This housing carries the rotary joint of a solar wing in a sandwich wall 25 mm thick. Datum: the wall's inner face, with z positive outward, on the wing's axis.

The wall has a 111 mm hole and eight M5 threads on a circle of 150 mm, the first at 22.5°. Two angular contact bearings, 85 mm outside and 26 long together, start at z = 23. A cap, whose spigot reaches 1 mm into their seat, clamps them from outside with six M4 screws on a circle of 98. A shaft nut of 74 mm lies between z = 13 and 23. The gear's fixed ring, 85 mm outside, seats at z = -42 and is held from inside by six M4 screws on a circle of 75; its cup, 62 mm across, turns between there and z = -7.

Engine ignition tilts the joint with 460 N·m; drive torque peaks at 56 N·m. Vacuum. Two a year.

Bearings and gear must share one axis, so both seats belong in a single turned piece. I take 7075-T6, bored from both ends, then drilled and tapped on the mill, and painted.

It is a tube of 110 mm, from z = -49 to 50, with a flange 170 mm across and 8 thick against the wall's inner face. So the drive goes in from inside, and its nose fills the wall's hole with 0.5 mm to spare all round.

The bearing seat is 85 mm wide and 27 deep, against a shoulder of 79 mm that clears the shaft nut by 2.5 mm. Behind it the bore narrows to 66 mm, 2 mm clear of the gear's cup, and leaves metal for the gear's threads. Its ring sits in a recess 7 mm deep, which centres it. The 12.5 mm wall round the bearings takes the cap's M4 threads.

Under 460 N·m the flange heels on its rim, and the farthest wall screws carry about 0.9 kN each.

The part in CadQuery (millimetres):

```python
"""Drive housing."""

import cadquery as cq

PITCH = {3: 0.5, 4: 0.7, 5: 0.8, 8: 1.25, 12: 1.0, 20: 1.5}  # M12 and M20 are fine threads; this part's own are all M4
CLEAR = {3: 3.4, 4: 4.5, 5: 5.5, 8: 9}
DRIVE_R, DRIVE_FLANGE_R, DRIVE_FLANGE_T, DRIVE_BOLT_R = 55, 85, 8, 75
DRIVE_NOSE = 50
MAIN_OD = 85
MAIN_Z = 23
CAP_SCREW_R = 49
SPLINE_Z = -52
SPLINE_W = 10
SPLINE_R = 42.5
SPLINE_SCREW_R = 37.5


def tapped(body, d, depth):
    """A blind thread at each location, with its core hole."""
    return body.cboreHole(d - PITCH[d], d, depth, depth + 3 * PITCH[d])


section = [(DRIVE_R, SPLINE_Z + 3), (DRIVE_R, -DRIVE_FLANGE_T), (DRIVE_FLANGE_R, -DRIVE_FLANGE_T), (DRIVE_FLANGE_R, 0), (DRIVE_R, 0), (DRIVE_R, DRIVE_NOSE), (MAIN_OD / 2, DRIVE_NOSE),
           (MAIN_OD / 2, MAIN_Z), (39.5, MAIN_Z), (39.5, 0), (33, 0), (33, SPLINE_Z + SPLINE_W), (SPLINE_R, SPLINE_Z + SPLINE_W), (SPLINE_R, SPLINE_Z + 3)]
# inside corners stay sharp
inside = [(DRIVE_R, -DRIVE_FLANGE_T), (DRIVE_R, 0), (MAIN_OD / 2, MAIN_Z), (39.5, 0), (SPLINE_R, SPLINE_Z + SPLINE_W)]

housing = (
    cq.Workplane("XZ")
    .polyline(section)
    .close()
    .revolve(360, (0, 0, 0), (0, 1, 0))
    .edges("%CIRCLE")
    .filter(lambda e: (round(e.radius(), 3), round(e.Center().z, 3)) not in inside)
    .chamfer(0.5)
)

housing = (
    housing.copyWorkplane(cq.Workplane("XY"))
    .polarArray(DRIVE_BOLT_R, 22.5, 360, 8)
    .hole(CLEAR[5])
)

nose = cq.Workplane("XY", origin=(0, 0, DRIVE_NOSE))
housing = tapped(housing.copyWorkplane(nose).polarArray(CAP_SCREW_R, 0, 360, 6), 4, 9)

spline_seat = cq.Workplane(cq.Plane(origin=(0, 0, SPLINE_Z + SPLINE_W), xDir=(1, 0, 0), normal=(0, 0, -1)))
housing = tapped(housing.copyWorkplane(spline_seat).polarArray(SPLINE_SCREW_R, 0, 360, 6), 4, 12)

result = housing
```
